Design the turning body of a palletizing robot, 60 a year. It carries both arm drives on the waist reducer. Datum: waist axis and underside; x rearward, y up, z to the near side.

- Waist reducer, below: 370 pilot, twelve M16 on 404.
- Centre gear: 288 across, y 22 to 50; its 125 mm bearing sits at y 57. Cable tube: 80.
- Waist motor, upright: x 61, z −166, seat y 100; 114.3 spigot, four M12 on 200.
- Arm reducers: axis x −430, y 375; flange seats at z 166 and −246; 284 pilots, 24 M12 on 304. The links swing between them. Peak torque 11,750 N m each.
- Levelling pivot: x 240, y 640, z 314. Balancer pivot: x −430, y 617, z −300, pulling 13.1 kN. Both: 40 bore, six M8 on 72.
- Stop striker, below: x −194, z 216; 50 bore, six M12 on 82; 80 kN.
- Polyurethane buffers, 50 across, M10 studs. For the lower arm: x −503, y 143, z −80 and −10, facing forward; x −384, y 145, z −155 and −90, facing up and rearward at 45°. For the crank: x 205, y 70, z −13 and 113, facing up.
- Cables, up through the tube: a clamp above it on three M5, four clips on the gear's roof with an M5 each, a 40 hole toward the far motor, and a conduit saddle on the post at x 200, y 320, z 350, on a 15° wedge with four M6.
- Zero pins, 10 mm: waist x −100, z 290; shoulder x −215, y 305, far side; elbow x −231, y 490, near side.

Gears run in grease. Dusty hall.

Two reducers face each other across the links and must share one axis, with pivots and a gear room tied to it. One casting holds all this without weld distortion. At 60 a year a pattern pays, and iron gives mass and stiffness where weight doesn't load the arm.

Each reducer sits in a round cheek of 190 mm radius. The cheeks are bored from their own outer sides, the second to a zero probed in the first. At peak torque each of the 24 flange screws has to hold 11,750 / (0.152 × 24) = 3.2 kN by friction.

The floor is 40 mm thick. Over the gear it rises into a dome 76 high, with a cored room 350 across and a roof 20 thick that keeps the grease in. Three ribs tie the front wall to this dome.

The post for the levelling pivot is hollowed from its inner side, toward the links. Pads stand proud for milling, and three carry M16 threads for lifting the turret level.

CAD program (CadQuery, mm):

```python
"""Turret."""

import math
import cadquery as cq

SHOULDER_AHEAD, SHOULDER_HEIGHT = 430, 1650
REAR_LEVEL = (670, 265)
DRAFT = 1.5
PAD = 2  # machined pads stand this proud of a casting
EDGE = 0.5
PITCH = {3: 0.5, 4: 0.7, 5: 0.8, 6: 1, 8: 1.25, 10: 1.5, 12: 1.75, 16: 2, 20: 2.5, 24: 3}
FIXTURE_HOLE = 9  # castings are screwed to the machine's table through these
ZERO_PIN, ZERO_WAIST = 10, (-100, -290)
ZERO_SHOULDER, ZERO_ELBOW = (226, -18), (230, 30)  # distance and angle from the shoulder axis
HUB = "hub"


def polar(radius, angle):
    return radius * math.cos(math.radians(angle)), radius * math.sin(math.radians(angle))


def ring_of(circle, count, start=0):
    """Points of a bolt circle."""
    return [polar(circle / 2, start + 360 * k / count) for k in range(count)]


def plus(a, b):
    return a[0] + b[0], a[1] + b[1]


SHOULDER = (-SHOULDER_AHEAD, SHOULDER_HEIGHT)
POST_PIN = plus(SHOULDER, REAR_LEVEL)
LEG_AT = (440, 490)
LEG_ANGLE = math.degrees(math.atan2(LEG_AT[1], LEG_AT[0]))
TURRET_BOTTOM = 1275
WAIST_FLANGE = 440
WAIST_BODY = 370
WAIST_CASE_SCREWS = ring_of(404, 12, 25)
WAIST_PILOT = 15
MODULE = 3
PINION_TEETH = 24
GEAR_TEETH = 94
WAIST_MOTOR_ANGLE = 70
WAIST_MOTOR = polar(MODULE * (PINION_TEETH + GEAR_TEETH) / 2, WAIST_MOTOR_ANGLE)
WAIST_MOTOR_SEAT, GEAR_ROOM, GEAR_ROOF, DOME, CENTRE_BOSS = 100, 350, 56, 76, 86
BALL_OUTSIDE, BALL_WIDTH = 125, 13  # thin section bearing
GEAR_BEARING, GEAR_FLOAT = 57, 1  # the gear rests on its lower bearing, and the upper one floats
PINION_SEAL = 16
CLAMP_LUG = 9
CLAMP_SEAT = CENTRE_BOSS + 10
CLAMP_SCREWS = [polar(66, angle) for angle in (110, 165, 220)]
STRIKER_R = 290
STOP_PIN_D = 50
STOP_FLANGE_D = 110
STOP_SCREWS = ring_of(82, 6)
STRIKER = polar(-STRIKER_R, LEG_ANGLE)
NEAR_CARRIER_W = 111
FAR_CARRIER_W = -191
CASE_D = 284
CHEEK_IN = 9
CASE_SEAT = 55
CHEEK_OUT = 139
CASE_SCREWS = ring_of(304, 24, 7.5)
PLATE_WELL = 346
WELL_TOP = 151
CHEEK_R = 190
BIG_MOTOR = dict(spigot=114.3, circle=200)
MOTOR_SPIGOT = 3
TURRET_AXIS = (SHOULDER[0], SHOULDER[1] - TURRET_BOTTOM)
TURRET_POST = (POST_PIN[0], POST_PIN[1] - TURRET_BOTTOM)
TURRET_TOE, TURRET_HEEL, TURRET_FLOOR = -300, 250, 44
TURRET_NEAR_W, TURRET_FAR_W = 350, -330
POST_FRONT, POST_W = 150, 314
LUG, LUG_W, LUG_PAD, LUG_THICK = 242, -300, 48, 62  # the balancer's lower pivot, above the shoulder
NOSE_X, NOSE_Y, NOSE_BUFFERS_W = -503, 143, (-80, -10)  # the lower arm's front lug meets them at 93 degrees
NOSE_CHIN = [(NOSE_X, NOSE_Y - 38, 8), (-340, 25, 20)]  # the corners of its underside
HEEL_AT, HEEL_ANGLE, HEEL_BUFFERS_W = (-384, 145), 45, (-155, -90)  # its rear lug meets them at -48 degrees
CRANK_BUFFERS_X, CRANK_BUFFERS_Y, CRANK_BUFFERS_W = 205, 70, (-13, 113)  # the crank's ears meet them 0.3 degrees past the elbow's range
TURRET_EYES, EYE_PAD = [(-290, 558, 224), (20, 550, 224), (-195, 400, -229)], 19
POST_CLAMP, WEDGE = (200, 320), (70, 80, 11)  # the wedge under the post's saddle: length, width, thickness in the middle
HEAD_HOLLOW = [(135, 400, 15), (243, 400, 15), (262, 560, 100), (*TURRET_POST, 39, HUB), (135, 545, 60)]
SILL_RECESS = (-85, 66, 130, 112, 10)
FAR_WEB, WEB_HOLE, WEB_HOLE_D = (-255, -203), (-200, 130), 40  # the far motor's cables pass through it
TURRET_RIBS_W, TURRET_RIB = (-125, -40, 45), 32
DOME_PORT = polar(130, -10)  # grease outlet
CLIP_SCREW = 15.5
DOME_CLIPS, CLIP_SPAN = {"elbow": ((-105, -140), 12, 180), "flange": ((-66, -150), 15, 0)}, 105
TURRET_FIXTURE_DOWN = [(-200, 285), (0, 290), (215, 285), (215, -175), (60, -285), (-180, -280)]
TURRET_REST = 698
TURRET_FIXTURE_ACROSS = [(-160, 300), (-170, 500), (60, 490)]
SADDLE_LEAN = 15
SADDLE_SCREWS = [(x, y) for x in (-22, 22) for y in (-32, 32)]
TRUNNION_PILOT = 40
TRUNNION_SCREWS = ring_of(72, 6)


def outline(spots, height=0, inset=0):
    """A flat wire, counter-clockwise round its spots: (x, y, r) is a corner of radius r, (x, y, r, HUB) a hub that the edge wraps."""
    if len(spots) == 1:
        x, y, radius, _ = spots[0]
        return cq.Wire.makeCircle(radius - inset, cq.Vector(x, y, height), cq.Vector(0, 0, 1))
    runs = []
    for a, b in zip(spots, spots[1:] + spots[:1]):
        ra, rb = (s[2] if s[-1] == HUB else 0 for s in (a, b))
        span = cq.Vector(b[0] - a[0], b[1] - a[1], 0)
        heading = math.atan2(span.y, span.x) + math.asin((ra - rb) / span.Length)
        way = cq.Vector(math.cos(heading), math.sin(heading), 0)
        right = cq.Vector(math.sin(heading), -math.cos(heading), 0)
        runs.append([
            cq.Vector(a[0], a[1], height) + right * (ra - inset),
            cq.Vector(b[0], b[1], height) + right * (rb - inset),
            way,
        ])
    corners = list(zip(spots, runs[-1:] + runs, runs))
    for spot, before, after in corners:
        if spot[-1] != HUB:
            trim = spot[2] * math.tan(before[2].getAngle(after[2]) / 2)
            before[1], after[0] = before[1] - before[2] * trim, after[0] + after[2] * trim
    edges = []
    for spot, before, after in corners:
        if spot[2]:
            edges.append(cq.Edge.makeTangentArc(before[1], before[2], after[0]))
        edges.append(cq.Edge.makeLine(after[0], after[1]))
    return cq.Wire.assembleEdges(edges)


def disc(centre, radius):
    return [(*centre, radius, HUB)]


def oblong(x0, y0, x1, y1, radius=0):
    return [(x0, y0, radius), (x1, y0, radius), (x1, y1, radius), (x0, y1, radius)]


def prism(spots, low, high):
    return cq.Solid.extrudeLinear(outline(spots, low), [], cq.Vector(0, 0, high - low))


def drafted(spots, start, end, edge=0, within=None, draft=DRAFT):
    """An outline drawn from the height start to end with draft, trimmed to a second body, its edges rounded."""
    inset = abs(end - start) * math.tan(math.radians(draft))
    solid = cq.Solid.makeLoft([outline(spots, start), outline(spots, end, inset)], True)
    if within:
        solid = solid.intersect(within).Solids()[0]
    if not edge:
        return solid
    sharp = []
    for line in solid.Edges():
        middle = line.positionAt(0.5)
        sides = [f.normalAt(middle) for f in solid.Faces() if any(line.isSame(e) for e in f.Edges())]
        if abs(middle.z - start) > 0.01 and len(sides) == 2 and math.degrees(sides[0].getAngle(sides[1])) > 20:
            sharp.append(line)
    return solid.fillet(edge, sharp)


def lump(spots, low, high, parting, edge=0):
    """A cast body from low to high, drafted both ways from the parting, or from the two ends of a core."""
    a, b = parting if isinstance(parting, tuple) else (parting, parting)
    middle = [prism(spots, a, b)] if b > a else []
    return drafted(spots, a, low, edge).fuse(*middle, drafted(spots, b, high, edge)).Solids()[0]


def bore(*steps, lead=0):
    """A hole below z = 0: steps of (d, depth), and a lead-in chamfer."""
    points, depth = [(0, 0), (steps[0][0] / 2 + lead, 0)], lead
    for d, deep in steps:
        points += [(d / 2, -depth), (d / 2, -deep)][0 if depth else 1:]
        depth = deep
    points.append((0, -depth))
    return cq.Workplane("XZ").polyline(points).close().revolve(360, (0, 0, 0), (0, 1, 0)).val()


def tapped(d, depth, lead=0):
    return bore((d, depth), (d - PITCH[d], depth + 2 * PITCH[d]), lead=lead)


def grease_port(wall):
    """M10 x 1, for a nipple or a taper plug."""
    return bore((10, 11), (9, wall))


def at(x, y, z=0, turn=0):
    """A place, turned about Z."""
    return cq.Location(cq.Vector(x, y, z), cq.Vector(0, 0, 1), turn)


def facing(centre, height, side=1):
    """The place on a face at that height which looks along +Z (side 1) or -Z."""
    return cq.Location(cq.Vector(*centre, height), cq.Vector(1, 0, 0), 0 if side > 0 else 180)


def mirrored(points):
    """The same points as a face sees them that looks along -Z."""
    return [(x, -y) for x, y in points]


def spread(body, place, points=((0, 0),)):
    """Copies of a body at each point of that place."""
    return cq.Compound.makeCompound([body.moved(place * at(*point)) for point in points])


def boss(centre, radius, low, high):
    return cq.Solid.makeCylinder(radius, high - low, cq.Vector(*centre, low))


UPRIGHT = cq.Location(cq.Vector(0, 0, 0), cq.Vector(1, 0, 0), -90)  # turns Z into a link's Y


def cheek_place(side):
    """The carrier's face of the near (1) or far (-1) reducer, in the turret."""
    return facing(TURRET_AXIS, NEAR_CARRIER_W if side > 0 else FAR_CARRIER_W, side)


def about_y(angle):
    return cq.Location(cq.Vector(0, 0, 0), cq.Vector(0, 1, 0), angle)


NEAR_CHEEK = (NEAR_CARRIER_W + CHEEK_IN, NEAR_CARRIER_W + CHEEK_OUT)
FAR_CHEEK = (FAR_CARRIER_W - CHEEK_OUT, FAR_CARRIER_W - CHEEK_IN)
TURRET_LUG = plus(TURRET_AXIS, (0, LUG))
TURRET_BELOW, TURRET_ABOVE = UPRIGHT * facing((0, 0), 0, -1), UPRIGHT * facing(WAIST_MOTOR, WAIST_MOTOR_SEAT)
POST_SEAT, LUG_SEAT = facing(TURRET_POST, POST_W), facing(TURRET_LUG, LUG_W, -1)
NOSE = at(NOSE_X, NOSE_Y) * about_y(-90)
HEEL = at(*HEEL_AT, turn=HEEL_ANGLE) * about_y(90)
STRIKER_SEAT = UPRIGHT * facing(STRIKER, 0, -1)
POST_SADDLE = at(*POST_CLAMP, TURRET_NEAR_W + WEDGE[2], 90) * about_y(-SADDLE_LEAN)
DOME_TOP = UPRIGHT * at(0, 0, DOME)
CLIP_SEATS = [
    DOME_TOP * at(*foot, turn=lean) * at(0, y, turn=angle)
    for foot, lean, turn in DOME_CLIPS.values()
    for y, angle in ((0, 0), (CLIP_SPAN, turn))
]
CRANK_REST, CRANK_BUFFERS = UPRIGHT * at(0, 0, CRANK_BUFFERS_Y), [(CRANK_BUFFERS_X, -w) for w in CRANK_BUFFERS_W]


def turret_skin():
    skirt = [(TURRET_TOE, 8, 20), (-110, 8, 20), (-130, 110, 60), (*TURRET_AXIS, CHEEK_R - 3, HUB)]
    web = [(TURRET_TOE, 8, 20), (5, 8, 8), (*TURRET_AXIS, CHEEK_R - 3, HUB)]
    rib = [(-285, 15, 5), (-150, 15, 5), (-150, 62, 5), (-205, 73, 60), (-425, 138, 3)]
    slope = [(TURRET_TOE, 6, 11), (-252, 6, 11), (-545, 268, 11), (-569, 246, 11)]
    flare = prism(
        [(-20, 100, 0), (300, 100, 0), (300, 246, 0), (225, 246, 150), (60, TURRET_NEAR_W - 4, 100), (-20, TURRET_NEAR_W - 4, 0)], -700, 0
    ).moved(cq.Location(cq.Plane.named("YZ")))
    beam = [(-330, 8, 15), (-125, 8, 15), (-125, 385, 50), (200, 385, 15), (200, 540, 15), (-400, 556, 15)]
    head = [(POST_FRONT, 350, 20), (258, 350, 20), (282, 560, 150), (*TURRET_POST, 56, HUB), (112, 545, 80), (105, 430, 60)]
    lug = [(TURRET_AXIS[0] - 105, 515, 14), (TURRET_AXIS[0] + 105, 515, 14), (*TURRET_LUG, 56, HUB)]
    floor = [(TURRET_TOE + 4, 4, 8), (TURRET_HEEL, 4, 8), (TURRET_HEEL, TURRET_FLOOR, 8), (TURRET_TOE - 38, TURRET_FLOOR, 6)]
    crank_pad = oblong(CRANK_BUFFERS_X - 55, -CRANK_BUFFERS_W[1] - 38, CRANK_BUFFERS_X + 38, -CRANK_BUFFERS_W[0] + 38, 25)
    front = [(TURRET_TOE + 3, 7, 10), (-258, 7, 10), (-470, 196, 10), (-505, 193, 10)]
    nose = [*NOSE_CHIN, (-330, 62, 20), (-460, NOSE_Y + 35, 10), (NOSE_X, NOSE_Y + 35, 8)]
    heel = oblong(-HEEL_BUFFERS_W[1] - 34, -33, -HEEL_BUFFERS_W[0] + 34, 33, 12)
    x, y, _ = TURRET_EYES[-1]
    return (
        # floor, gear dome and the waist motor's boss
        cq.Workplane(obj=lump(floor, TURRET_FAR_W, TURRET_NEAR_W, (-230, 230), 4))
        .union(boss((0, 0), WAIST_FLANGE / 2 + 4, 0, 20).moved(UPRIGHT))
        .union(boss((0, 0), STOP_FLANGE_D / 2 + 1, -20, 0).moved(STRIKER_SEAT))
        .union(drafted(disc((0, 0), WAIST_FLANGE / 2 + 2), 20, DOME, 20).moved(UPRIGHT))
        .union(boss((0, 0), 76, 40, CENTRE_BOSS).moved(UPRIGHT))
        .union(spread(drafted(disc((0, 0), CLAMP_LUG), CENTRE_BOSS - 1, CLAMP_SEAT, draft=3), UPRIGHT, CLAMP_SCREWS))
        .union(drafted(crank_pad, 30, CRANK_BUFFERS_Y + PAD, 4, draft=3).moved(UPRIGHT))
        .union(prism(oblong(-95, -95, 95, 95, 25), 30, WAIST_MOTOR_SEAT).moved(UPRIGHT * at(*WAIST_MOTOR)))
        # cheeks: a barrel on a web, with a rib down the front
        .union(lump(disc(TURRET_AXIS, CHEEK_R), *NEAR_CHEEK, NEAR_CHEEK[0] + 60, 10))
        .union(lump(disc(TURRET_AXIS, CHEEK_R), *FAR_CHEEK, FAR_CHEEK[1] - 25, 10))
        .union(lump(skirt, NEAR_CHEEK[0] + 3, NEAR_CHEEK[0] + 45, NEAR_CHEEK[0] + 20, 6))
        .union(lump(web, *FAR_WEB, FAR_CHEEK[1] - 20, 6))
        .cut(boss(WEB_HOLE, WEB_HOLE_D / 2, FAR_WEB[0] - 1, FAR_WEB[1] + 1))
        .union(drafted(slope, 228, TURRET_NEAR_W, 6, flare))
        .union(prism(slope, NEAR_CHEEK[0] + 12, 228))
        .union(drafted(slope, FAR_CHEEK[1] - 12, FAR_CHEEK[0] + 4, 6))
        # front wall between the cheeks, with the nose and the heel for the shoulder's buffers
        .union(prism(front, FAR_CHEEK[1] - 15, NEAR_CHEEK[0] + 15))
        .union(lump(nose, -130, 40, (-115, 25), 6))
        .union(drafted(heel, -30, 0, 3, draft=3).moved(HEEL))
        .union(spread(prism(rib, -TURRET_RIB / 2, TURRET_RIB / 2), at(0, 0), [(0, 0, w) for w in TURRET_RIBS_W]))  # tie that wall to the dome
        # side frame, sill, post and its head for the rear levelling rod
        .union(lump(beam, 205, 243, 224, 6))
        .union(lump(oblong(-107, 20, 200, 155, 10), 318, TURRET_NEAR_W - 5, 330, 5))
        .cut(drafted(oblong(*SILL_RECESS), TURRET_NEAR_W - 4, 336, 4, draft=8))
        .union(lump(oblong(POST_FRONT, 20, TURRET_HEEL - 2, 385, 10), 262, TURRET_NEAR_W, (275, 335), 8))
        .union(lump(oblong(POST_FRONT - 8, 362, TURRET_HEEL + 8, 390, 8), 250, TURRET_NEAR_W - 1, (262, 335), 5))
        .union(lump(head, 215, POST_W - PAD, 260, 10))
        .union(boss(TURRET_POST, 50, 280, POST_W))
        # post and head are hollowed from their inner side, toward the links
        .cut(drafted(HEAD_HOLLOW, 204, 275, 8, draft=5))
        .cut(drafted(oblong(170, 56, 228, 345, 18), 245, 322, 8, draft=3))
        # lug for the balancer
        .union(lump(lug, LUG_W + PAD, LUG_W + LUG_THICK, LUG_W + 50, 8))
        .union(boss(TURRET_LUG, LUG_PAD, LUG_W, LUG_W + 30))
        # pads for the eye bolts; the far one stands on a step of the web
        .union(spread(boss((0, 0), EYE_PAD, -14, 0).moved(UPRIGHT), at(0, 0), TURRET_EYES))
        .union(lump(oblong(x - 70, y - 115, x + 26, y - PAD, 10), FAR_WEB[0] + 1, FAR_WEB[1] - 1, FAR_CHEEK[1] - 20, 4))
        # two flats on which it stands while its underside is milled
        .union(prism(oblong(TURRET_POST[0] - 22, TURRET_REST - 14, TURRET_POST[0] + 22, TURRET_REST, 4), 226, 300))
        .union(prism(oblong(TURRET_LUG[0] - 36, TURRET_REST - 40, TURRET_LUG[0] + 36, TURRET_REST, 4), LUG_W + 37, LUG_W + 53))
    )


def turret_gear_room():
    """The cored room of the centre gear and its pinion."""
    return boss((0, 0), GEAR_ROOM / 2, -10, GEAR_ROOF).fuse(boss(WAIST_MOTOR, 43, 12, WAIST_MOTOR_SEAT + 10)).moved(UPRIGHT)


def wedge_grip(x):
    """The wedge's thickness along a screw of the post's saddle."""
    return (WEDGE[2] + polar(x, SADDLE_LEAN)[1]) / polar(1, SADDLE_LEAN)[0]


under, above = TURRET_BELOW, TURRET_ABOVE
seat = GEAR_BEARING + BALL_WIDTH + GEAR_FLOAT - GEAR_ROOF
turret = (
    turret_skin()
    .cut(turret_gear_room())
    .cut(spread(bore((WAIST_BODY, WAIST_PILOT), lead=1), under))
    .cut(spread(bore((BALL_OUTSIDE, seat), (BALL_OUTSIDE - 8, seat + 2), (92, CENTRE_BOSS - GEAR_ROOF), lead=1), under * at(0, 0, -GEAR_ROOF)))
    .cut(spread(tapped(16, 32), under, mirrored(WAIST_CASE_SCREWS)))
    .cut(spread(bore((100, 10), lead=1), UPRIGHT * facing((0, 0), CENTRE_BOSS)))  # lip seal
    .cut(spread(bore((BIG_MOTOR["spigot"], MOTOR_SPIGOT + 2), (100, PINION_SEAL), lead=1), above))
    .cut(spread(tapped(12, 24), above, ring_of(BIG_MOTOR["circle"], 4, 45)))
    .cut(spread(grease_port(DOME - GEAR_ROOF), DOME_TOP, [DOME_PORT]))
)
for place in CLIP_SEATS:
    turret = turret.cut(spread(tapped(5, 11), place, [(CLIP_SCREW, 0)]))
turret = turret.cut(spread(tapped(5, 11), UPRIGHT * at(0, 0, CLAMP_SEAT), CLAMP_SCREWS))
for side in (1, -1):
    turret = (
        turret.cut(spread(bore((PLATE_WELL, WELL_TOP - CASE_SEAT)), cheek_place(side) * at(0, 0, WELL_TOP)))
        .cut(spread(bore((CASE_D, CASE_SEAT - CHEEK_IN + 1), lead=1), cheek_place(side) * at(0, 0, CASE_SEAT)))
        .cut(spread(tapped(12, 30), cheek_place(side) * at(0, 0, CASE_SEAT), CASE_SCREWS))
    )
for place in (POST_SEAT, LUG_SEAT):
    turret = turret.cut(spread(bore((TRUNNION_PILOT, 24), lead=1), place)).cut(spread(tapped(8, 20), place, TRUNNION_SCREWS))
turret = (
    turret.cut(spread(bore((STOP_PIN_D, 22), lead=1), STRIKER_SEAT))
    .cut(spread(tapped(12, 24), STRIKER_SEAT, STOP_SCREWS))
    .cut(spread(tapped(16, 32, EDGE).moved(UPRIGHT), at(0, 0), TURRET_EYES))
    .cut(spread(bore((56, DOME - CRANK_BUFFERS_Y)), DOME_TOP, CRANK_BUFFERS))
    .cut(spread(tapped(10, 28), CRANK_REST, CRANK_BUFFERS))
    .cut(spread(tapped(10, 30), NOSE, [(w, 0) for w in NOSE_BUFFERS_W]))
    .cut(spread(tapped(10, 30), HEEL, [(-w, 0) for w in HEEL_BUFFERS_W]))
    .cut(spread(tapped(6, 19), POST_SADDLE, [(x, y, 1 - wedge_grip(x)) for x, y in SADDLE_SCREWS]))  # they lean with the saddle
    .cut(spread(bore((ZERO_PIN, 45)), UPRIGHT * at(0, 0, 46), [ZERO_WAIST]))
    .cut(spread(bore((ZERO_PIN, 56)), facing(plus(TURRET_AXIS, polar(*ZERO_SHOULDER)), FAR_WEB[0] - 2, -1)))
    .cut(spread(bore((ZERO_PIN, 42)), facing(plus(TURRET_AXIS, polar(*ZERO_ELBOW)), 245)))
    .cut(spread(bore((FIXTURE_HOLE, 45)), UPRIGHT * at(0, 0, 46), TURRET_FIXTURE_DOWN))
    .cut(spread(bore((FIXTURE_HOLE, 42)), at(0, 0, 245), TURRET_FIXTURE_ACROSS))
)

result = turret
```
